Background: the idler of a robot's track needs a fixed axle whose position can be shifted to tension the belt, then locked from outside.

Distances run from the outer face of the inner side plate.

1. The inner plate is 3 mm thick and has a slot 6.3 mm high. Behind it slides a nut with an M3 thread, from 0.5 to 9 mm below the datum.
2. The idler turns on two flanged bearings, 8 x 16 x 5 mm. Their outer faces stand at 1.4 and 43.6 mm. The inner rings are 10.6 mm across, the flanges 18 mm, and no flange may rub.
3. The outer end is held in an 8 mm bore from 44.1 to 53 mm; nothing may stand out beyond 53.
4. Belt pull and weight together load the idler with 210 N.
5. It works in wet grit. The yearly need is 18.

Locking from outside suggests a hollow axle with a long screw through it, pulling on the nut behind the plate. It is turned from 303 stainless, which resists wet grit and cuts freely.

The body is 7.99 mm in diameter, a sliding fit in bearings and outer bore, and 53 mm long. At the inner end, a 10.6 mm collar is 1.4 mm thick. It touches only the bearing's inner ring, holds the flange off the plate and spans the 6.3 mm slot with about 2 mm on each side.

A 3.4 mm hole runs through. From 43.5 mm outward it opens to 6 mm, which sinks the screw's head. A stock M3 x 50 screw then reaches 6.5 mm below the datum and fills 6 mm of the nut's thread.

Both bearings sit close to the supports, so bending is slight. Round the screw's head, where the wall is thinnest, 105 N x 5 mm over a section modulus of 34 mm³ is about 15 MPa.

The part in OpenSCAD (millimetres):

```openscad
// Idler axle.
// Hollow: a long screw, turned from outside, clamps the inner plate between its collar and the slider.

$fn = 96;
eps = 0.01;

TUB_HALF = 35;
PLATE_T = 3;
SPACER_L = 45;
INNER_X = TUB_HALF + PLATE_T;  // the faces between which the belt runs
OUTER_X = INNER_X + SPACER_L;
BELT_X = (INNER_X + OUTER_X) / 2;
BLOCK_T = 5;
IDLER_W = 40;
IDLER_X = BELT_X - IDLER_W / 2;
SMALL_D = 8;
SMALL_RING = 10.6;
SMALL_FLANGE = 1.1;
CLEAR = 3.4;  // M3
SINK = 6;     // counterbore for an M3 cap screw
LEAD = 0.4;   // lead-in chamfers

AXLE_COLLAR = IDLER_X - SMALL_FLANGE - INNER_X;
AXLE_L = SPACER_L + PLATE_T + BLOCK_T;
AXLE_D = SMALL_D - 0.01;
AXLE_GRIP = 43.5;
AXLE_PROFILE = [
    [SMALL_RING, 0],
    [SMALL_RING, AXLE_COLLAR],
    [AXLE_D, AXLE_COLLAR],
    [AXLE_D, AXLE_L - LEAD],
    [AXLE_D - 2 * LEAD, AXLE_L]
];

// A solid of revolution about z through [diameter, z] points.
module turned(profile) {
    rotate_extrude()
        polygon([for (p = profile) [p[0] / 2, p[1]]]);
}

module idler_axle() {
    difference() {
        turned(concat([[0, 0]], AXLE_PROFILE, [[0, AXLE_L]]));
        translate([0, 0, -eps])
            cylinder(d = CLEAR, h = AXLE_L + 2 * eps);
        translate([0, 0, AXLE_GRIP])
            cylinder(d = SINK, h = AXLE_L - AXLE_GRIP + eps);
    }
}

idler_axle();
```
